Wanted: the moving part of a sprung suction cup holder, which carries the cup and brings vacuum to it. Heights are from the plate's face.

- It slides 8 mm and turns in a greased steel guide, 6 mm bore, from -13 to +6.
- A spring, 7.3 mm inside and 15 mm long at rest, pushes it out from the guide's top. The inward stop must act before the coils close.
- Outward, a 9 mm washer under an M3 x 8 screw in its lower end stops on the guide.
- The silicone cup sits at 31. Its neck has a 7.2 mm bore 3 mm long, then a 9.4 mm chamber 4.5 mm long. It must snap on and seal.
- Two opposite M5 ports at 26 take fittings with 8 mm sealing washers.
- A sideways knock of 100 N at 26 must not bend it.
- Yearly need: 1,200.

With vacuum entering above the guide, nothing slides under vacuum and no running seal is needed. Head and stem can then be one turned piece, of nickel-plated brass C360 from 10 mm hexagon.

The stem is 5.95 mm and solid where the knock bends it: 100 N × 20 mm / 20.7 mm³ = 97 MPa, against about 300 at yield. It is 27 mm long, the guide plus the stroke. Above it a boss, 7.1 mm across and 7 long, centres the spring and lands on the guide after 8 mm.

One M5 thread right through the hexagon makes both ports. The flats are only 5.8 mm wide, so spot faces 0.5 deep widen them to 6.35 for the washers. A 3 mm airway leads up from the ports.

The cup's neck is stretched over an 8 mm nipple and held behind a 9.4 mm bead, which tapers to 7 mm for pushing on. The lower end is tapped M3.

The part in build123d (millimetres):

```python
"""Head. Origin in the middle of the hexagon's underside, 21 mm above the plate's face at rest."""

import math
from build123d import *

BREAK = 0.3  # broken edges and small lead-ins
PITCH = {3: 0.5, 4: 0.7, 5: 0.8}
PORT = 5  # M5 pneumatic port
STROKE = 8
SLEEVE_UP = 6
SLEEVE_BACK = 13
SLEEVE_BORE = 6
SLEEVE_L = SLEEVE_UP + SLEEVE_BACK
SPRING_L = 15
HEAD_AF, HEAD_H = 10, 10
SPOT_D, SPOT_DEPTH = 8.5, 0.5  # spot faces widen the flats for the sealing washers
BOSS_D, BOSS_L = 7.1, SPRING_L - STROKE  # centres the spring, and lands on the sleeve before the coils close
NIPPLE_D, NIPPLE_L, BEAD_D, BEAD_LAND, BEAD_L, BEAD_TIP, AIRWAY = 8, 3, 9.4, 0.8, 3, 7, 3
STEM_D, STEM_L = SLEEVE_BORE - 0.05, SLEEVE_L + STROKE  # one piece with the head; greased, 0.05 of running play
STOP_THREAD = 3
STOP_TAP_L = 8.5
STOP_DRILL_L = 10
STOP_SINK = 3.4
TAIL_Z = -BOSS_L - STEM_L  # the stem's end, from the underside of the head
DOWN = (Align.CENTER, Align.CENTER, Align.MAX)


def core(d):
    """Tap drill of a coarse thread."""
    return d - PITCH[d]


def point(d):
    """Height of a 140 degree drill point."""
    return d / 2 * math.tan(math.radians(20))


def tapped(d, thread, drilled, sink):
    """Half section of a blind tapped hole with a 60 degree centre at its mouth, as (radius, depth)."""
    return [(0, 0), (sink / 2, 0), (d / 2, (sink - d) / 2 / math.tan(math.radians(30))), (d / 2, thread), (core(d) / 2, thread), (core(d) / 2, drilled), (0, drilled + point(core(d)))]


def hexagon(af, z0, z1):
    """A hexagon about z with flats toward y, its corners chamfered at 30 degrees."""
    with BuildPart(mode=Mode.PRIVATE) as bar:
        with BuildSketch(Plane.XY.offset(z0)):
            RegularPolygon(af / 2, 6, major_radius=False)
        extrude(amount=z1 - z0)
        drop = 0.1 * af * math.tan(math.radians(30))
        with BuildSketch(Plane.XZ):
            Polygon((0, z0), (0.49 * af, z0), (0.59 * af, z0 + drop), (0.59 * af, z1 - drop), (0.49 * af, z1), (0, z1), align=None)
        revolve(axis=Axis.Z, mode=Mode.INTERSECT)
    return bar.part


bead, top, stem = HEAD_H + NIPPLE_L, HEAD_H + NIPPLE_L + BEAD_L, STEM_D / 2
with BuildPart() as head:
    add(hexagon(HEAD_AF, 0, HEAD_H))
    with BuildSketch(Plane.XZ):  # stem and spring boss below, cup nipple above
        Polygon((0, TAIL_Z), (stem - BREAK, TAIL_Z), (stem, TAIL_Z + BREAK), (stem, -BOSS_L), (BOSS_D / 2, -BOSS_L), (BOSS_D / 2, 0), (0, 0), align=None)
        Polygon((0, HEAD_H), (NIPPLE_D / 2, HEAD_H), (NIPPLE_D / 2, bead), (BEAD_D / 2, bead), (BEAD_D / 2, bead + BEAD_LAND), (BEAD_TIP / 2, top), (0, top), align=None)
    revolve(axis=Axis.Z)
    with BuildSketch(Plane.XZ):  # the stop screw's blind thread, and the airway down to the ports
        Polygon(*[(r, TAIL_Z + z) for r, z in tapped(STOP_THREAD, STOP_TAP_L, STOP_DRILL_L, STOP_SINK)], align=None)
        Polygon((0, HEAD_H / 2), (AIRWAY / 2, HEAD_H / 2), (AIRWAY / 2, top), (0, top), align=None)
    revolve(axis=Axis.Z, mode=Mode.SUBTRACT)
    with Locations(Plane.XZ.shift_origin((0, 0, HEAD_H / 2))):  # one M5 thread right through makes both ports
        Cylinder(PORT / 2, 2 * HEAD_AF, mode=Mode.SUBTRACT)
    with Locations([Plane((0, side * HEAD_AF / 2, HEAD_H / 2), z_dir=(0, side, 0)) for side in (-1, 1)]):
        Cylinder(SPOT_D / 2, SPOT_DEPTH, align=DOWN, mode=Mode.SUBTRACT)

result = head.part
```
